Behind the printer's oven a slot in the rear wall passes the arm of the powder spreader. Two sprung sealing lips close it, and each needs a fixed back to push against. Please design that back, which also holds the strip that keeps the lip on the wall.

The datum is the seam where the lips meet, on the wall's rear face. The wall is 2 mm stainless steel 304. A lip takes the first 13 mm from the seam, is 8 mm deep and 423 mm long, and slides out lengthwise. Insulation begins 22 mm above the seam, and a drive plate stands 20 mm behind the wall.

The retaining strip is 2 mm thick and comes with five M3 × 8 screws, 97 mm apart, in a line 17 mm from the seam. At each end a 1.5 mm stop plate is held by an M3 × 6 screw on the same line, 4 mm off the wall.

The lip's spring pushes with 33 N, spread over its length. The wall reaches about 175 °C. Quantity: 3,000 a year, two per printer.

What is wanted is a straight shoulder with threads in two directions. A square 304 bar, 8 × 8 mm, does both. It is sawn to 423 mm, bevelled along one edge, drilled and tapped, then welded to the wall and passivated.

- **Height, 8 mm:** equal to the lip's depth. The strip can be screwed down hard on the bar without clamping the lip, which has to follow its spring.
- **Width, 8 mm:** it fills 13 to 21 mm from the seam and stays 1 mm short of the insulation.
- **Threads:** five M3 holes go right through, and the strip's screws hold in 8 − 2 = 6 mm of them. Each end has an M3 hole 7.5 mm deep for the stop's screw, which enters 4.5 mm.
- **Material:** the same steel as the wall, so both grow alike. An aluminium bar would grow more over 423 mm and bow the 2 mm wall, and it couldn't be welded on.
- **Weld:** short stitches between the strip's screws, only on the side away from the lip, as a bead on the other side would block it. On a square edge a 2 mm bead would run 1 mm into the insulation above. So the bar's outer edge at the wall has a 2 mm × 45° bevel, and the bead stays within it. The bevel runs the whole length, as one cut then makes it.

The model, in FreeCAD:

```python
"""Lip rib. With its strip it forms a channel on the rear wall, from which the lip slides out to the left.

x is measured from the seam, z from the middle of the bar's length. y points away from the wall, whose rear face lies at y = -4"""

import FreeCAD as App
import Part
from FreeCAD import Vector

PANEL_T = 1.5
LIP_T = 8
LIP_FACING_T = 0.5
LIP_W = 8
LIP_CARRIER_T = 1.5
LIP_SPRING_H = 3
LIP_ROOM = LIP_FACING_T + LIP_W + LIP_CARRIER_T + LIP_SPRING_H
CASE_TOP = -20
PEEK_WASHER_T = 3
SLEEVE_TOP = CASE_TOP + PEEK_WASHER_T
SLOT_END = -420
SLOT_SEAL_Z = (SLOT_END - 20, SLEEVE_TOP)
LIP_L = SLOT_SEAL_Z[1] - SLOT_SEAL_Z[0]
RIB_X = (LIP_ROOM, LIP_ROOM + 8)
RIB_H = LIP_T
WELD_BEVEL = 2
STRIP_T = 2
STRIP_STEPS = [k * 97 for k in range(-2, 3)]
Y, Z = Vector(0, 1, 0), Vector(0, 0, 1)
SIDES = {"left": -1, "right": 1}


def about(middle, width):
    return middle - width / 2, middle + width / 2


def mid(span):
    return sum(span) / 2


def block(x, y, z):
    return Part.makeBox(x[1] - x[0], y[1] - y[0], z[1] - z[0], Vector(x[0], y[0], z[0]))


# diameter, length
SCREWS = {
    "Small screw": (3, 6),
    "Cap screw M3x8": (3, 8),
}


def drill(kind, out, points):
    """Tapped holes for screws"""
    d, length = SCREWS[kind]
    return [Part.makeCylinder(d / 2, length + 3, Vector(*p), out * -1) for p in points]


STRIP_SCREWS = [(mid(RIB_X), LIP_T / 2 + STRIP_T, z) for z in STRIP_STEPS]

rib = block(RIB_X, about(0, RIB_H), about(0, LIP_L))
# the weld lies in this bevel, clear of the insulation
outer_edge = [e for e in rib.Edges if (e.CenterOfMass - Vector(RIB_X[1], -RIB_H / 2, 0)).Length < 0.01]
rib = rib.makeChamfer(WELD_BEVEL, outer_edge)
holes = drill("Cap screw M3x8", Y, STRIP_SCREWS)
for side in SIDES.values():
    holes += drill("Small screw", Z * side, [(mid(RIB_X), 0, side * (LIP_L / 2 + PANEL_T))])
rib = rib.cut(holes)

result = rib
Part.show(result)
```
